Design the piston of a single-acting air gripper, 800 a year. It slides 7.1 mm in a 20 mm bore and moves a lever through a cross pin. Datum: the pin's axis, on the bore's axis; air acts from −x.

- Pin: 3 × 16 mm dowel, loaded with 251 N at 8 bar.
- Lever: a 3 mm thick fork enters from above, sweeps x = −3.5 to 6.5 and reaches 3.5 mm below the axis. It comes to 6.5 only at the bore's wall; from 7.9 mm above the axis downward, where the spring lies, it stays short of x = 5.4.
- Bought rings: lip seal 20 × 14 × 2.55 mm; two guide rings 20 × 18 × 2.5 mm.
- At full stroke the bore has an opening from x = −7.8 on, which the seal must not reach.
- Front stop: an 8 mm boss ending at x = −8, met through a 5.5 × 2 mm O-ring.
- Return spring, 15.8 mm across, rests at x = 5.9.
- Two 4 × 2 mm magnets, 41° either side of upright.
- End limits: x = −13.4 and 12.7.

Seal, guide rings and skirt must run true to each other, so all their grooves are turned in one chucking, in 6061-T6 to keep the moving mass low.

The skirt is 19.6 mm, 0.2 mm clear of the bore, and only the seal and the guide rings touch it. The guide rings sit towards the two ends of the 25.2 mm length to resist tilting. The seal lies in front of them, and its groove ends at x = −9.1, 1.3 mm short of the opening.

A milled pocket, 4.4 mm wide, takes the fork, with its floor 4.3 mm below the axis for 0.8 mm of room. The pressed pin bears on about 11.6 mm of aluminium: 251 / (3 × 11.6) = 7 MPa.

In front, an 8.8 mm recess lets the boss in, and a 9.2 mm undercut at its floor holds the O-ring. Behind, a recess 16.3 mm wide and 6.4 mm deep seats the spring and saves its length in the cylinder. Shallow drilled seats hold the magnets just under the skirt.

The model, in CadQuery:

```python
"""Piston. Along x, with the drive pin at the origin and the pocket up; the air meets its -x end."""

import cadquery as cq

GROOVE_ANGLE = 41  # from upright, about the bore
BORE_D = 20  # H7 once it is hard anodised and polished
MOUTH = 0.3  # chamfer at the mouths of large holes
DOWEL_PRESS = 0.02  # dowel holes are reamed so much under size
DRILL_POINT = 0.3  # length of a drill's point, per diameter
CAP_BOSS_L = 5.4
PISTON_D = 19.6
PISTON_FRONT = 12.9
PISTON_REAR = 12.3
PISTON_EDGE = 0.2
PISTON_GAP = 0.5  # to the cap, when it rests on the buffer ring
LAND = 0.8
SEAL_GROOVE_D = 14  # groove 14 x 3 for a lip seal 20 x 14 x 2.55
SEAL_GROOVE_W = 3
GUIDE_T = 1  # two guide rings keep the piston's metal off the bore
GUIDE_GROOVE_D = BORE_D - 2 * GUIDE_T - 0.05
GUIDE_GROOVE_W = 2.6
BUFFER_CORD = 2
BUFFER_SQUEEZE = 0.2  # under the spring's force
BUFFER_SEAT_D = 8.8
BUFFER_GROOVE_D = 9.2  # undercut at the seat's floor, which the ring snaps into
BUFFER_GROOVE_W = 1.6
POCKET_W = 4.4
POCKET_FLOOR = 4.3  # under the axis
RECESS_D = 16.3
RECESS_DEPTH = 6.4
DRIVE_PIN_D = 3
MAGNET_SEAT_D = 4.1
MAGNET_SEAT_R = 7.5  # from the axis to the seat's floor
SEAL_X = LAND + SEAL_GROOVE_W / 2 - PISTON_FRONT
GUIDES_X = (SEAL_X + (SEAL_GROOVE_W + GUIDE_GROOVE_W) / 2 + LAND, PISTON_REAR - LAND - GUIDE_GROOVE_W / 2)
POCKET_X = (GUIDES_X[0] + GUIDE_GROOVE_W / 2 + LAND, GUIDES_X[1] - GUIDE_GROOVE_W / 2 - LAND)
BUFFER_SEAT_DEPTH = CAP_BOSS_L - PISTON_GAP + BUFFER_CORD - BUFFER_SQUEEZE


def drill_point(d):
    """The cone that a drill leaves under a hole whose floor is z = 0."""
    return cq.Workplane(obj=cq.Solid.makeCone(0, d / 2, d * DRILL_POINT, cq.Vector(0, 0, -d * DRILL_POINT)))


def magnet_seats():
    """The floors of the two magnets' seats in the piston; each faces a sensor groove."""
    return [
        cq.Location((0, 0, 0), (1, 0, 0), side * GROOVE_ANGLE) * cq.Location((0, 0, MAGNET_SEAT_R))
        for side in (1, -1)
    ]


def ring_groove(x, d, w):
    """The ring to cut for an outer groove with its middle at x."""
    return cq.Workplane("YZ", origin=(x - w / 2, 0, 0)).circle(PISTON_D).circle(d / 2).extrude(w)


front, rear, skirt = -PISTON_FRONT, PISTON_REAR, PISTON_D / 2
recess, seat = RECESS_D / 2, BUFFER_SEAT_D / 2
piston = (
    cq.Workplane("XY")
    .polyline([
        (rear - RECESS_DEPTH, 0), (rear - RECESS_DEPTH, recess), (rear - MOUTH, recess),
        (rear, recess + MOUTH), (rear, skirt - PISTON_EDGE), (rear - PISTON_EDGE, skirt),
        (front + PISTON_EDGE, skirt), (front, skirt - PISTON_EDGE), (front, seat + MOUTH),
        (front + MOUTH, seat), (front + BUFFER_SEAT_DEPTH, seat), (front + BUFFER_SEAT_DEPTH, 0),
    ])
    .close()
    .revolve(360, (0, 0, 0), (1, 0, 0))
)
piston = piston.cut(ring_groove(SEAL_X, SEAL_GROOVE_D, SEAL_GROOVE_W))
for x in GUIDES_X:
    piston = piston.cut(ring_groove(x, GUIDE_GROOVE_D, GUIDE_GROOVE_W))
buffer_groove = (
    cq.Workplane("YZ", origin=(front + BUFFER_SEAT_DEPTH, 0, 0))
    .circle(BUFFER_GROOVE_D / 2)
    .extrude(-BUFFER_GROOVE_W)
)
pocket = (
    cq.Workplane("XY", origin=(sum(POCKET_X) / 2, 0, -POCKET_FLOOR))
    .slot2D(POCKET_X[1] - POCKET_X[0], POCKET_W)
    .extrude(PISTON_D)
)
drive_pin = cq.Workplane("XZ").circle((DRIVE_PIN_D - DOWEL_PRESS) / 2).extrude(BORE_D / 2, both=True)
piston = piston.cut(buffer_groove).cut(pocket).cut(drive_pin)

magnet_hole = cq.Workplane("XY").circle(MAGNET_SEAT_D / 2).extrude(skirt).union(drill_point(MAGNET_SEAT_D))
for location in magnet_seats():
    piston = piston.cut(cq.Workplane(obj=magnet_hole.val().moved(location)))

result = piston
```
